- Datum: front face of a gear case, on the crankshaft's axis. Distances run forward, in mm.
- The part turns the shaft's rotation into the side-to-side stroke of a bar that swings a toy's legs.
- Shaft: 2.5, straight knurl with crests at 2.62, ends at 2.7. The crank also limits the shaft's backward float to 0.25.
- Bar: PA6, from 3.8 to 6.0, with an upright slot 2.8 wide. Stroke 2.7 either side of the middle.
- Nearest case boss: 5.4 from the axis.
- Torque: 56 N·mm when the clutch slips. At the ends of the stroke the bar can push with 59 N.
- 107 rpm, indoors; 100,000 a year.

The hard case is the 59 N push. It acts at the middle of the bar, 1.3 mm from the disc, so the pin bends with 77 N·mm. At 2.6 mm diameter that is 44 MPa, against some 65 for acetal. Acetal also slides well in a PA6 slot, and the pin has 0.2 mm of play there.

The pin stands 2.7 mm off centre on a disc 8.6 mm across and 2 thick, which just encloses its root and stays well inside the case boss. It goes 0.2 past the bar and has a bevelled tip.

Behind the disc a 5 mm hub takes the shaft. The bore is 2.42, which is 0.2 under the knurl's crests, and it is blind. Pressed until the shaft bottoms, the crank stands 0.25 off the case by itself, with no gauge to set. It is one injection moulding, parted across the disc.

The model, in build123d:

```python
"""Crank. The origin is on the shaft's axis, 2.4 behind the case's front face; forward is -y and up is +z."""

import math
from build123d import *

def tan(angle):
    return math.tan(math.radians(angle))


DRAFT = 1.0
LEAD_IN = 0.3
KNURL_HUB_D = 5
SHAFT_Y = (-5.1, 15.6)
KNURL_BORE = 2.42  # 0.2 under the crests of the shaft's knurl
THROW, CRANK_R, CRANK_PIN_D = 2.7, 4.3, 2.6
CRANK_DISC_Y, CRANK_GAP = (-6, -4), 0.25  # pressed home on the shaft's end, the crank stands so far off the case, and ends the shaft's float
YOKE_Y = (-8.4, -6.2)
CASE_WALL = 1.0
CASE_FRONT_Y = -1.4


class Round(BasePartObject):
    """A boss, pin or hole along y: d across at y0, and narrower by its draft at y1."""

    def __init__(self, d, y0, y1, draft=0.0, mode=Mode.ADD):
        plane, length = Plane((0, y0, 0), x_dir=(1, 0, 0), z_dir=(0, y1 - y0, 0)), abs(y1 - y0)
        solid = Solid.make_cone(d / 2, d / 2 - length * tan(draft), length, plane) if draft else Solid.make_cylinder(d / 2, length, plane)
        super().__init__(part=solid, mode=mode)


class Bore(BasePartObject):
    """A hole along y with a lead-in at its mouth y0."""

    def __init__(self, d, y0, y1, draft=0.0, lead=LEAD_IN, mode=Mode.SUBTRACT):
        way, r = math.copysign(1, y1 - y0), d / 2
        outline = [(0, y0), (r + lead, y0), (r, y0 + way * lead), (r - abs(y1 - y0) * tan(draft), y1), (0, y1)]
        super().__init__(part=Solid.revolve(Face(Wire.make_polygon(outline)), 360, Axis.Y), mode=mode)


class Peg(BasePartObject):
    """A pin along y with a lead-in at its tip y1."""

    def __init__(self, d, y0, y1, draft=0.0, lead=LEAD_IN, mode=Mode.ADD):
        way, tip = math.copysign(1, y1 - y0), d / 2 - abs(y1 - y0) * tan(draft)
        outline = [(0, y0), (d / 2, y0), (tip, y1 - way * lead), (tip - lead, y1), (0, y1)]
        super().__init__(part=Solid.revolve(Face(Wire.make_polygon(outline)), 360, Axis.Y), mode=mode)


def spots(*places):
    return Locations(*[(x, 0, z) for x, z in places])


hub_y = CASE_FRONT_Y - CASE_WALL - CRANK_GAP
with BuildPart() as crank:
    Round(2 * CRANK_R, *CRANK_DISC_Y, DRAFT)
    Round(KNURL_HUB_D, CRANK_DISC_Y[1], hub_y, DRAFT)
    with spots((0, THROW)):
        Peg(CRANK_PIN_D, CRANK_DISC_Y[0], YOKE_Y[0] - 0.2)
    Bore(KNURL_BORE, hub_y, SHAFT_Y[0], lead=0.2)

result = crank.part
```
